The lower rear cover of a robot's torso comes off for service. The torso leans back 20° from a shoulder axis 534 mm above the floor; sizes run from that axis, down the torso. Frame plates with outer faces 120 mm from the middle offer M5 threads 25 mm behind the axis line, at 215, 270, 325 and 380 mm down. Feet swing past 150 mm from the middle. At 167 mm a chest cover is joined on for good: an oval of 168 × 159 mm half axes, its flange open 10 mm inside that and 4 mm high. A front cover meets this one on the axis plane; M4 link plates, outer faces 64 mm from the middle, tie them 514 mm down, with threads 13 mm either side of that plane. A 40 mm suction collar leans 22° forward on a line that passes 54 mm behind the axis at 46 mm above the floor. An ultrasonic pair in 23 mm bezels, 29 mm apart, looks level astern at 300 mm. A castor with a 56 mm wheel and 15 mm of trail swivels on a plumb line 184 mm ahead of the axis. Door sills of 12.7 mm pass beneath. Ten a year.

The cover is a deep double-curved shell with bosses inside, needed ten times a year, so I print it in PA12 with a 3 mm wall and paint it.

Its sides are flattened at 144 mm from the middle, which leaves 6 mm to the swinging feet. The M5 screws clamp 12 mm bosses, 24 mm long, that stand on the frame plates, so tightening them can't pull the thin wall inward. Two more bosses reach the link plates near the bottom, where the seam would otherwise gape.

The lip at the waist fits inside the chest's flange with 0.2 mm for glue. Below, the shell is cut level 15 mm above the floor, 2.3 mm more than the sill, and left open underneath for the castor.

The suction collar gets a 44 mm hole, 2 mm clear all round, so the duct never ties the cover to the frame. Because the back wall leans, the ultrasonic pair sits in a small niche that lets it look level.

CAD program (FreeCAD, mm):

```python
"""Belly rear, drawn about the shoulder axis as (u, y, -s): u forward, y to the left, s down the torso. The whole belly is built first, then its front half is cut away."""

import math
import FreeCAD as App
import Part
from FreeCAD import Vector

WHEEL_R = 75
LEG_LENGTH, LEG_LEAN, BODY_LEAN = 490, 20.5, 20
SHOULDER_Z = WHEEL_R + LEG_LENGTH * math.cos(math.radians(LEG_LEAN))
WALL = 3
CLEAR = {3: 3.4, 4: 4.5, 5: 5.5, 6: 6.6}  # clearance holes
BODY_HALF_DEPTH, BODY_HALF_WIDTH = 168, 159
WAIST_S = 167  # chest and belly are printed apart and bonded here
BELLY_S, BELLY_DROP, SEAM = 376, 163, 0.5
LAP_T = 2
GLUE_GAP = 0.2
FLAT_Y, FLAT_S = 144, 183
SKIRT_U, SKIRT_R, SKIRT_S, HEEL_U, HEEL_R = 6, 54, 542, -52, 32
GROUND_CLEARANCE = 15  # skirt and heel are cut level here. The castor mounts a square step of 6, or a door sill of 12.7 that is bevelled 1 in 2
SHELL_SCREWS = [(u, 215 + 55 * k) for u in (-25, 25) for k in range(4)]
LINK_U, LINK_Y, LINK_S, LINK_T, LINK_SEAT = 13, 60, 514, 4, 76
SONAR_PITCH = 29
SONAR_D = 23
SONAR_SEAT = 6
REAR_SONAR_S = 300
REAR_SONAR_SUNK = 4.5
HOSE_BORE = 32
TOOL_KNEE = (-54, 46)
TOOL_LEAN = 22
PLATE_Y = 115
PLATE_T = 5

X, Y, Z = Vector(1, 0, 0), Vector(0, 1, 0), Vector(0, 0, 1)


def sin(a):
    return math.sin(math.radians(a))


def cos(a):
    return math.cos(math.radians(a))


OUT = App.Rotation(X, -90)
BODY = App.Placement(Vector(0, 0, SHOULDER_Z), App.Rotation(Y, -BODY_LEAN))
KNEE = App.Placement(Vector(TOOL_KNEE[0], 0, TOOL_KNEE[1]), App.Rotation())
TOOL_NECK = KNEE * App.Placement(Vector(0, 0, 0), App.Rotation(Y, TOOL_LEAN))


def rods(d, z0, z1, points=((0, 0),), at=App.Placement()):
    return [
        Part.makeCylinder(d / 2, abs(z1 - z0), Vector(x, y, min(z0, z1))).transformed(at.toMatrix())
        for x, y in points
    ]


def block(x, y, z, at=App.Placement()):
    box = Part.makeBox(x[1] - x[0], y[1] - y[0], z[1] - z[0], Vector(x[0], y[0], z[0]))
    return box.transformed(at.toMatrix())


def ellipse(u, y, z):
    return Part.Wire([Part.Ellipse(Vector(0, 0, z), u, y).toShape()])


def oval_disc(inset, z, height):
    face = Part.Face(ellipse(BODY_HALF_DEPTH - inset, BODY_HALF_WIDTH - inset, z))
    return face.extrude(Vector(0, 0, height))


def sonar_pad(half, z0, z1, at):
    pad = block((-29, 29), (-half, half), (z0, z1))
    corners = [e for e in pad.Edges if abs(e.Vertexes[0].Z - e.Vertexes[-1].Z) > 1]
    return pad.makeFillet(6, corners).transformed(at.toMatrix())


LEVEL = Vector(cos(BODY_LEAN), 0, -sin(BODY_LEAN))
REAR_SEAT = App.Placement(
    Vector(REAR_SONAR_SUNK - BODY_HALF_DEPTH, 0, -REAR_SONAR_S),
    App.Rotation(Vector(0, -1, 0), Vector(sin(BODY_LEAN), 0, cos(BODY_LEAN)), LEVEL * -1, "ZXY"),
)
FLANKS = [App.Placement(Vector(0, 0, 0), App.Rotation(Z, turn) * OUT) for turn in (0, 180)]
LINK_SCREWS = [(-LINK_U, LINK_S), (LINK_U, LINK_S)]


def belly_oval(wall):
    """Straight down to BELLY_S, then half an ellipsoid, whose tip the castor's opening takes."""
    top = WAIST_S - wall
    rows = [(top + (BELLY_S - top) * k / 10, 1) for k in range(10)]
    rows += [(BELLY_S + (BELLY_DROP - wall) * sin(a), cos(a)) for a in range(0, 85, 7)]
    sections = [
        ellipse((BODY_HALF_DEPTH - wall) * share, (BODY_HALF_WIDTH - wall) * share, -s)
        for s, share in rows
    ]
    return Part.makeLoft(sections, True, False, False, 8)


def belly_form(wall):
    form = belly_oval(wall)
    for side in (1, -1):  # the flats that the feet swing past
        flat = [
            (FLAT_Y - wall, -600),
            (FLAT_Y - wall, wall / 2 - FLAT_S),
            (FLAT_Y + 21 - wall, wall / 2 - FLAT_S + 18),
            (200, wall / 2 - FLAT_S + 18),
            (200, -600),
        ]
        points = [Vector(-200, side * y, z) for y, z in flat]
        prism = Part.Face(Part.makePolygon(points + points[:1])).extrude(Vector(400, 0, 0))
        corner = points[1] + Vector(200, 0, 0)
        edges = [e for e in prism.Edges if e.CenterOfMass.distanceToPoint(corner) < 0.01]
        form = form.cut(prism.makeFillet(8 + wall, edges))
    return form


def belly():
    # bonding flange
    flange = block((-200, 200), (-200, 200), (-WAIST_S - 4, -WAIST_S + 4))
    flange = flange.cut(oval_disc(10, -WAIST_S - 5, 10))
    room = belly_form(WALL).cut(flange)
    bosses = []
    for flank in FLANKS:
        bosses += rods(12, PLATE_Y + PLATE_T, 150, SHELL_SCREWS, flank)
        bosses += rods(12, LINK_Y + LINK_T, 110, LINK_SCREWS, flank)
    room = room.cut(bosses)
    room = room.cut(sonar_pad(15.5, -SONAR_SEAT, 12, REAR_SEAT))

    skirt = Part.makeCone(SKIRT_R, SKIRT_R + 1, SKIRT_S - 500, Vector(SKIRT_U, 0, -SKIRT_S))
    skirt = skirt.makeFillet(2, [e for e in skirt.Edges if e.BoundBox.ZMax < 1 - SKIRT_S])
    heel = Part.makeCone(HEEL_R - 8, HEEL_R + 6, 30, Vector(HEEL_U, 0, -SKIRT_S))
    heel = heel.fuse(Part.makeCylinder(HEEL_R + 6, SKIRT_S - 30 - 490, Vector(HEEL_U, 0, 30 - SKIRT_S)))
    skirt = skirt.fuse(heel)
    skirt = skirt.cut(block((0, 300), (-100, 100), (-50, GROUND_CLEARANCE), BODY.inverse()))

    shell = belly_form(0).fuse(skirt).cut(room)
    shell = shell.cut(rods(2 * (SKIRT_R - WALL), -490, -560, [(SKIRT_U, 0)]))
    for flank in FLANKS:
        shell = shell.cut(rods(CLEAR[5], PLATE_Y, 150, SHELL_SCREWS, flank))
        shell = shell.cut(rods(CLEAR[4], LINK_Y, 110, LINK_SCREWS, flank))
        shell = shell.cut(rods(8.5, LINK_SEAT, 110, LINK_SCREWS, flank))
    for inset, s, height in ((9, WAIST_S + 3, 3), (10 + GLUE_GAP, WAIST_S, 4)):  # the lip that stands inside the chest's flange
        lip = oval_disc(inset, -s, height).cut(oval_disc(10 + GLUE_GAP + LAP_T, -s - 1, height + 2))
        shell = shell.fuse(lip)
    return shell


piece = belly().cut(block((-SEAM / 2, 300), (-300, 300), (-600, 0)))
piece = piece.cut(rods(HOSE_BORE + 12, 40, 135, at=BODY.inverse() * TOOL_NECK))  # round the suction collar
piece = piece.cut(
    rods(SONAR_D + 2 * GLUE_GAP, -SONAR_SEAT - 1, 6, [(SONAR_PITCH / 2, 0), (-SONAR_PITCH / 2, 0)], REAR_SEAT)
)

# the niche that lets the rear sonar look level
h, r = SONAR_PITCH / 2, (SONAR_D + 1) / 2
slot = Part.Wire([
    Part.LineSegment(Vector(-h, -r, 0), Vector(h, -r, 0)).toShape(),
    Part.Arc(Vector(h, -r, 0), Vector(h + r, 0, 0), Vector(h, r, 0)).toShape(),
    Part.LineSegment(Vector(h, r, 0), Vector(-h, r, 0)).toShape(),
    Part.Arc(Vector(-h, r, 0), Vector(-h - r, 0, 0), Vector(-h, -r, 0)).toShape(),
])
niche = Part.Face(slot).extrude(Vector(0, 0, 15)).transformed(REAR_SEAT.toMatrix())
piece = piece.cut(niche)

result = piece.removeSplitter()
Part.show(result)
```
